We need the lid over a cleaning drone's electronics deck. It keeps spray out (IP55) and guides the cooling air, which may be wet and must never reach the deck.

Datum: centreline, y rearward, z up from the belly.
- Frame rim: flat at z = 150, outline 124 x 207.2 mm, y -130.7 to 76.5, land 7.5 mm wide. Holes of 2.2 mm, 10 deep, at x ±55, y -116 and 14, in 9 mm bosses flush with the rim.
- Heat sink: plate top at z = 129, 66 x 80 mm, centred on y = -82. Its fins, 38 x 52 mm, and a 40 mm square fan are centred on y = -86. The fan's top is at z = 154; it blows upward. Water leaves by a drain tube of 4 mm bore, flush with the plate's top at x 10, y -50.
- Air comes from the nose at y = -131 through an opening 42 mm wide, z 154.4 to 167.6.
- Foam strips, 4 mm wide and 2 mm high when squeezed, seal rim and heat sink. The rim's strip widens to a 9 mm ring round each of the four holes.

Stay below z = 175 and within 130 mm of width. 100 a year.

Skin, air well and fan duct have to be one piece, or each joint between them could leak on to the deck. Printing in PA12 powder makes that shape without a mould, which 100 a year wouldn't pay for.

- The skin is 2.4 mm thick. At the rim a 1.7 mm lip stands round a recess 2 mm deep, so hard faces meet and set the foam's squeeze.
- A well of 42 x 74 mm inside, with 2 mm walls, reaches down to z = 131, 2 mm above the heat sink. It surrounds the fins and opens forward to the nose's air.
- A duct, 41.4 mm wide, closes round the fan and leads to nine slots of 2.6 x 50 mm, so warm air leaves and isn't drawn in again.
- Two inner lips reach 2.5 mm into the frame with 0.25 mm of play a side and place the cover sideways.
- Four 2.9 mm tapping screws sit in deep wells, with their heads at z = 155.

CAD program (CadQuery, mm):

```python
"""Top cover, drawn from the brief's datum. In the level aircraft that datum falls 11 degrees to the rear; BAY is its place there, and hull() is drawn level.
The well stands on the heat sink's foam strip and keeps fan and fins apart from the deck."""

import math
import cadquery as cq

BAY_Z, BAY_TILT, BODY_DEPTH = 212, 11, 170
BODY_HALF, TAIL_Y, NOSE_TOP, NOSE_Y, NOSE_LEAN, NOSE_HALF, EDGE_R, WALL = 62, 104, 409, -230, 4, 35, 5, 2.4
SEAM = -131
COVER_SEAM = 150
GASKET_SEAT = 2
RIM_REAR, RIM_LIP, RIM_W = 76.5, 2, 7.5  # the cover's rim
WELL_W, WELL_L, WELL_Y, WELL_WALL, AIR_PORT = 42, 74, -82, 2, COVER_SEAM + GASKET_SEAT + WALL
COVER_SCREWS, COVER_HEAD = [(x, y) for x in (-55, 55) for y in (-116, 14)], 155
BAND_FRONT = -112
BAND_REAR = -56
BAND_X = 39
COMPUTER_Y = -86
COMPUTER_Z = 114
COMPUTER_T = 12
SINK_T = 3


def sin(a):
    return math.sin(math.radians(a))


def cos(a):
    return math.cos(math.radians(a))


def facing(at, way):
    """A place whose z axis points that way."""
    return cq.Location(cq.Plane(origin=at, normal=way))


def slab(x0, x1, y0, y1, z0, z1):
    corner = (min(x0, x1), min(y0, y1), min(z0, z1))
    return cq.Workplane("XY", origin=corner).box(abs(x1 - x0), abs(y1 - y0), abs(z1 - z0), centered=False)


def pad(w, h, z0, z1, r, y=0):
    """A block with rounded corners, from z0 to z1."""
    return cq.Workplane("XY", origin=(0, y, z0)).rect(w, h).extrude(z1 - z0).edges("|Z").fillet(r)


SIDES = (1, -1)
BAY = cq.Location((0, 0, BAY_Z), (1, 0, 0), -BAY_TILT)
NOSE = cq.Location((0, NOSE_Y, NOSE_TOP), (1, 0, 0), NOSE_LEAN)  # z runs up the nose's face, with 0 at its upper edge
CORNER = [NOSE * facing((s * (NOSE_HALF + 11), 11, 0), (s, -1, 0)) for s in SIDES]
CHEEK = [facing((s * (BODY_HALF - 2.5), -178, 0), (s * cos(5), -sin(5), 0)) for s in SIDES]
RIM_Y, RIM_L = (SEAM + 0.3 + RIM_REAR) / 2, RIM_REAR - SEAM - 0.3


def hull(inset=0):
    """The fuselage's faceted skin with blended edges, or the room inside it, brought to the datum."""
    facets = [
        cq.Location((0, 0, NOSE_TOP)),
        BAY * facing((0, 0, BODY_DEPTH), (0, 0, 1)),
        BAY * facing((0, 0, 0), (0, 0, -1)),
        NOSE * facing((0, 0, 0), (0, -1, 0)),
        facing((0, TAIL_Y, 0), (0, 1, 0)),
        facing((0, TAIL_Y, 356), (0, 1, 0.9)),
        *CORNER,
        *CHEEK,
    ]
    for s in SIDES:
        facets += [
            facing((s * BODY_HALF, 0, 0), (s, 0, 0)),
            BAY * facing((s * BODY_HALF, 0, COVER_SEAM + 4), (s * 0.62, 0, 0.78)),
            facing((s * 46, 0, NOSE_TOP), (s * 0.6, 0, 0.8)),
        ]
    core = slab(-100, 100, -300, 200, 100, 500)
    outside = slab(-1000, 1000, -1000, 1000, -EDGE_R, 1000).val()
    for facet in facets:
        core = core.cut(cq.Workplane(obj=outside.moved(facet)))
    shells = core.solids().shell(EDGE_R - inset).shells().vals()
    skin = cq.Solid.makeSolid(max(shells, key=lambda shell: shell.Area()))
    return cq.Workplane(obj=skin.moved(BAY.inverse))


def rim(inset, z0, z1):
    """The outline in which cover and frame meet, from that plane."""
    return pad(2 * (BODY_HALF - inset), RIM_L - 2 * inset, COVER_SEAM + z0, COVER_SEAM + z1, max(EDGE_R - inset, 1), RIM_Y)


def fan_duct(wall, top):
    """From round the fan up to its grille, so that the warm air leaves and isn't drawn in again"""
    width = 41.4 + 2 * wall
    return (
        cq.Workplane("XY", origin=(0, COMPUTER_Y, COVER_SEAM + 1))
        .rect(width, width)
        .workplane(offset=5)
        .rect(width, width)
        .workplane(offset=top - COVER_SEAM - 6)
        .rect(width, 54 + 2 * wall)
        .loft(ruled=True)
    )


floor = COMPUTER_Z + COMPUTER_T + SINK_T + GASKET_SEAT
cover, raised, sunk = hull(), hull(-0.8), hull(1)

# shoulder bands
for s in SIDES:
    cover = cover.union(slab(s * BAND_X, s * 70, BAND_FRONT, BAND_REAR, COVER_SEAM, 200).intersect(raised))
for s in SIDES:
    for y0, y1, z0, z1 in ((BAND_FRONT - 2, BAND_FRONT, COVER_SEAM + 5, 200), (BAND_REAR + 1, 60, 156, 157)):
        cover = cover.cut(slab(s * BAND_X, s * 70, y0, y1, z0, z1).cut(sunk))
cover = cover.cut(hull(WALL))

inside = [
    slab(-70, 70, SEAM, SEAM + 0.3 + WALL, COVER_SEAM, 200),
    slab(-70, 70, SEAM, 120, COVER_SEAM, AIR_PORT).cut(rim(RIM_W, -1, 10)),
    slab(-WELL_W / 2 - WELL_WALL, WELL_W / 2 + WELL_WALL, SEAM, WELL_Y - WELL_L / 2, COVER_SEAM + GASKET_SEAT, 200),
]
for x, y in COVER_SCREWS:
    inside.append(cq.Workplane("XY", origin=(x, y, COVER_SEAM)).circle(5).extrude(BODY_DEPTH - COVER_SEAM))
for piece in inside:
    cover = cover.union(piece.intersect(sunk))
cover = cover.intersect(slab(-70, 70, SEAM + 0.3, 200, COVER_SEAM, 200))
cover = cover.cut(rim(RIM_LIP - 0.3, -1, GASKET_SEAT))

# locating lips
lip = BODY_HALF - RIM_W - 0.25
for s in SIDES:
    for x, z in ((lip, COVER_SEAM - 2.5), (lip + 1, COVER_SEAM + GASKET_SEAT)):
        cover = cover.union(slab(s * (lip - 1.6), s * x, -104, 4, z, AIR_PORT))

well = pad(WELL_W + 2 * WELL_WALL, WELL_L + 2 * WELL_WALL, floor, BODY_DEPTH - 1, 2 + WELL_WALL, WELL_Y).cut(
    pad(WELL_W, WELL_L, floor - 1, BODY_DEPTH, 2, WELL_Y)
)
duct = fan_duct(1.6, BODY_DEPTH - 1).cut(fan_duct(0, BODY_DEPTH - 1))
cover = cover.union(well).union(duct)
cover = cover.cut(slab(-WELL_W / 2, WELL_W / 2, SEAM, WELL_Y - WELL_L / 2 + 2, AIR_PORT, BODY_DEPTH - WALL))

# the fan's grille
for i in range(-4, 5):
    cover = cover.cut(pad(2.6, 50, BODY_DEPTH - 4, BODY_DEPTH + 1, 1, COMPUTER_Y).translate((4.6 * i, 0, 0)))

for x, y in COVER_SCREWS:
    cover = cover.cut(cq.Workplane("XY", origin=(x, y, COVER_SEAM)).circle(3.3 / 2).extrude(COVER_HEAD - COVER_SEAM))
    cover = cover.cut(cq.Workplane("XY", origin=(x, y, COVER_HEAD)).circle(6.2 / 2).extrude(BODY_DEPTH - COVER_HEAD))

cover = cover.cut(
    slab(-BAND_X, BAND_X, BAND_REAR, 60, BODY_DEPTH - 1, BODY_DEPTH + 1).cut(
        slab(2 - BAND_X, BAND_X - 2, BAND_REAR - 1, 58, 0, 200)
    )
)
cover = cover.cut(slab(3 - BAND_X, BAND_X - 3, 0, 0.9, BODY_DEPTH - 0.4, BODY_DEPTH + 1))

# blind holes with their drill points
for y in (-44, -16):
    cover = cover.cut(
        cq.Workplane("XZ", origin=(-30, y, BODY_DEPTH))
        .polyline([(0, 0), (3.5 / 2, 0), (3.5 / 2, -0.5), (0, -0.5 - 0.18 * 3.5)])
        .close()
        .revolve(360, (0, 0, 0), (0, 1, 0))
    )
for i in range(-2, 3):
    cover = cover.cut(cq.Workplane("XY", origin=(6 * i, -50, BODY_DEPTH - 0.6)).circle(1).extrude(1.6))
cover = cover.cut(pad(62, 9, BODY_DEPTH - 0.5, BODY_DEPTH + 1, 2, 50))

result = cover
```
